- Slide of a pin lifter: joins a travelling lead screw to the push rod. Datum: its rear stop face, forward positive.
- Runs in a 19 mm bore that starts 5 mm ahead at the top of the stroke and 33.5 mm ahead at the bottom, on two split rings 19 × 16 × 4 mm.
- Lead screw: M4 end reaching 6 mm in, with a jam nut behind.
- Stops: a 25 mm buffer tube behind the datum, and a 25 × 19 × 2 mm buffer washer carried 3 mm ahead of it. 290 N either way.
- Push rod: 4.99 mm tail, 14 mm long, entering from the front at 66 mm, with a weld bead round it. Its V-groove needs an M3 cone screw at 57 mm, from above.
- Cross pin: 3.99 mm, at 44.5 mm, level with the axis, locked by an M3 cone screw from below.
- Sensor flag: 20 mm foot from 12.5 mm on, 3 mm above the axis; M2 screws at 15.5 and 29.5 mm, 4.8 mm to the left, looking forward.
- 400 a year.

Rod, guide rings and screw must share one axis, so this is a turned spool. The outside and the reamed 5 mm rod bore are cut in one chucking. 6061-T6 is enough: 290 N on 6 mm of M4 thread is about 4 MPa in shear (π × 4 × 6 = 75 mm²).

The spool is 18.6 mm across, so only the rings touch the 19 mm bore. Their grooves start at 35 and 60 mm, one each side of the cross pin. At the rear a rim 25 mm across and 3 mm thick meets one buffer and carries the other.

A flat 21 mm long is milled 3 mm above the axis for the flag's foot. The front bore opens to 9 mm to clear the weld bead. The cross pin's hole is reamed to 4 mm, so that the pin slides in by hand and its set screw holds it.

The part in OpenSCAD (millimetres):

```openscad
/*
Carriage. A piston in the body's bore; the rim at its rear end carries one buffer and meets the other.

z = 0 is the rear stop face, +z points forward and +y up. Sizes named _Y count from the body's rear face, 60.5 behind the stop face.
*/

$fn = 96;

LEAD_IN = 0.4;
EDGE = 0.3;
SCREW_D = 4;
PITCH = 0.7;
RUN_OUT = 3;                // blind holes are drilled so much deeper than their thread
SET_D = 3;
BORE_D = 19;
TAIL_D = 5;
TAIL_LONG = 15.5;
ROD_SCREW_Y = 117.5;
END_THICK = 1.5;
CARRIAGE_Y = [60.5, 126.5];
SPOOL_D = 18.6;
RIM_THICK = 3;
BEAD_ROOM_D = 9;
BUFFER_D = 25;
WEAR_Y = [95.5, 120.5];
WEAR_WIDE = 4;
WEAR_SEAT_D = 16;
CROSS_PIN_Y = 105;
PIN_D = 4;
FLAT_Z = 3;
FLAT_LONG = 21;
FLAG_Y = [73, 115];         // the flag's rear and front ends
FLAG_FOOT_LONG = 20;        // the length of its foot
FLAG_SCREW_X = 4.8;
FLAG_SCREWS = 14;
SCREW_ENGAGED = 6;
eps = 0.01;

// A round piece, from the [diameter, z] points of its section.
module round_piece(points) {
    rotate_extrude()
        polygon([for (p = points) [p[0] / 2, p[1]]]);
}

// A blind tapped hole from z = 0 up: the thread, and the drilled run-out beyond it.
module tapped(d, pitch, deep) {
    core = d - pitch;
    round_piece([
        [0, -eps], [d, -eps], [d, deep], [core, deep],
        [core, deep + RUN_OUT], [0, deep + RUN_OUT + core * 0.18]
    ]);
}

// A place on the axis of a round piece, with +z pointing away from the axis.
module radial(angle, z) {
    translate([0, 0, z])
        rotate([0, 90, angle])
            children();
}

y0 = CARRIAGE_Y[0];
long = CARRIAGE_Y[1] - CARRIAGE_Y[0];
SCREW_TAP = SCREW_ENGAGED + 1.5;
TAIL_REAM = TAIL_LONG - END_THICK + 1;
TAIL_CORE = TAIL_D - 0.2;
TAIL_HOLE = TAIL_REAM + 1;
FLAT_Y = FLAG_Y[0] + FLAG_FOOT_LONG / 2;
FLAG_HOLES_Y = [FLAT_Y - FLAG_SCREWS / 2, FLAT_Y + FLAG_SCREWS / 2];
WEAR_GROOVE = WEAR_WIDE + 0.15;

module carriage() {
    difference() {
        round_piece([
            [0, 0], [BUFFER_D - 2 * EDGE, 0], [BUFFER_D, EDGE],
            [BUFFER_D, RIM_THICK], [SPOOL_D, RIM_THICK],
            [SPOOL_D, long - LEAD_IN], [SPOOL_D - 2 * LEAD_IN, long],
            [BEAD_ROOM_D, long], [TAIL_D, long - (BEAD_ROOM_D - TAIL_D) / 2],
            [TAIL_D, long - TAIL_REAM], [TAIL_CORE, long - TAIL_REAM],
            [TAIL_CORE, long - TAIL_HOLE], [0, long - TAIL_HOLE - TAIL_CORE * 0.18]
        ]);

        for (y = WEAR_Y)
            translate([0, 0, y - y0])
                round_piece([
                    [WEAR_SEAT_D, 0], [BORE_D, 0],
                    [BORE_D, WEAR_GROOVE], [WEAR_SEAT_D, WEAR_GROOVE]
                ]);

        tapped(SCREW_D, PITCH, SCREW_TAP);

        // Reamed hole for the cross pin
        translate([0, 0, CROSS_PIN_Y - y0])
            rotate([0, 90, 0])
                cylinder(d = PIN_D, h = BORE_D, center = true);

        // Tapped holes for the set screws: the rod's from above, the cross pin's from below
        radial(90, ROD_SCREW_Y - y0)
            cylinder(d = SET_D, h = BORE_D);
        radial(270, CROSS_PIN_Y - y0)
            cylinder(d = SET_D, h = BORE_D);

        // Seat of the flag
        translate([-BORE_D / 2, FLAT_Z, FLAT_Y - y0 - FLAT_LONG / 2])
            cube([BORE_D, BORE_D, FLAT_LONG]);
        for (y = FLAG_HOLES_Y)
            translate([FLAG_SCREW_X, 0, y - y0])
                rotate([90, 0, 0])
                    cylinder(r = 1, h = BORE_D, center = true);
    }
}

carriage();
```
